This wall closes the battery and pump bay of a pallet truck toward its moving forks. Heights z are from the floor, y from the truck's centre, x from the forks' load face.
- Hull sides: inner faces at y = ±398.6.
- Bay floors: undersides at z = 237, ending at x = -48.8, where the wall begins.
- Lids: underside at z = 926.5; an ear hangs down to about z = 889, within 5 mm of each hull side.
- The lifting frame, 192 wide, passes through the middle. It tops out at z = 781 and travels 110 down.
- The moving back plate comes to x = -12.7; keep a 25 mm finger gap.
- Cooling air enters near y = -250, z = 860, but fingers must not.
- 200 a year.

The wall carries no lifting load, so flat S235 sheet, 4.76 mm thick, is enough; it is laser-cut and welded in. From x = -48.8 it leaves 31 mm to the back plate, against the 25 needed.

It fills the hull's width and ends at z = 925, just under the lids. The middle is cut out 204 wide and up to z = 810. That leaves 6 mm either side of the lifting frame and 29 above it. The gaps at the sides stay the same as the frame moves, but the one above closes from 139 to 29 as it rises, so it needs the 25 mm finger gap too. A cut up to z = 800 would leave only 19, and could crush a finger. The cut is open at the bottom, because the frame travels below the wall's edge.

Both upper corners are notched 8 mm in from the sides, down to z = 880, so the lids' ears drop past.

The air inlet is seven slots inside a 76 mm circle. Each is 6 mm high, too narrow for a finger. Laser cutting makes them in the same pass as the outline.

CAD program (build123d, mm):

```python
"""Rear wall, drawn flat: x here is the truck's y, y is the height z from the floor, and the thickness runs toward the forks from the truck's x = -48.8."""

import math
from build123d import *

T5 = 4.76
HALF_W = 394
FRONT = -612
CORNER_R = 100
BOW_ANGLE, TOE = 6, 1.2  # the front's bow where it meets the corners; the sides' flare toward the forks, seen from above
LID_Z = 942
WALL_X, WALL_TOP = -44, 925  # rear wall and lids end 31 short of the raised back plate, which leaves a finger room (ISO 13854)
TRAY_Z = 237
TRAY_Y = 102
EAR_DEEP = 42
YOKE_Z = 765
INLET_AT = (-250, 860)


def sin(a):
    return math.sin(math.radians(a))


def cos(a):
    return math.cos(math.radians(a))


def tan(a):
    return math.tan(math.radians(a))


SIDES = (-1, 1)
Z = Vector(0, 0, 1)


def span(x0, x1, y0, y1, r=0, mode=Mode.ADD):
    """A rectangle in the sketch, by its edges."""
    with Locations(((x0 + x1) / 2, (y0 + y1) / 2)):
        RectangleRounded(abs(x1 - x0), abs(y1 - y0), r, mode=mode) if r else Rectangle(abs(x1 - x0), abs(y1 - y0), mode=mode)


def corner_centre(front, half, radius):
    return Vector(front + (half - radius) * tan(BOW_ANGLE / 2) + radius, half - radius)


def at(point, way=Z, along=None):
    """A place whose z points that way."""
    return Location(Plane(point, x_dir=along, z_dir=way))


def on_flare(front, half, radius, flare, side, x, z, inset=0):
    """On a flared side of the body, with z outward and y up."""
    way = Vector(-sin(flare), cos(flare))
    b = corner_centre(front, half, radius) + way * radius
    p = Vector(x, b.Y + (x - b.X) * tan(flare)) - way * inset
    return at((p.X, side * p.Y, z), (way.X, side * way.Y, 0), (-side * cos(flare), -sin(flare), 0))


def on_skirt(side, x, z, inset=0):
    return on_flare(FRONT, HALF_W, CORNER_R, TOE, side, x, z, inset)


def inner_half(x):
    """Half the hull's width inside, at x."""
    return on_skirt(1, x, 0).position.Y - T5 / cos(TOE)


half = inner_half(WALL_X - T5)
with BuildPart() as wall:
    with BuildSketch():
        span(-half, half, TRAY_Z, WALL_TOP)
        for side in SIDES:  # room for the lids' ears
            span(side * (half - 8), side * (half + 8), LID_Z - EAR_DEEP - 20, LID_Z, 3, Mode.SUBTRACT)
        span(-TRAY_Y, TRAY_Y, TRAY_Z - 30, YOKE_Z + 45, 12, Mode.SUBTRACT)  # leaves a finger room above the raised lifting frame
        for k in range(-3, 4):  # the cooling air comes in here
            with Locations((INLET_AT[0], INLET_AT[1] + 10 * k)):
                SlotOverall(2 * math.sqrt(38 ** 2 - (10 * k) ** 2), 6, mode=Mode.SUBTRACT)
    extrude(amount=T5)

result = wall.part
```
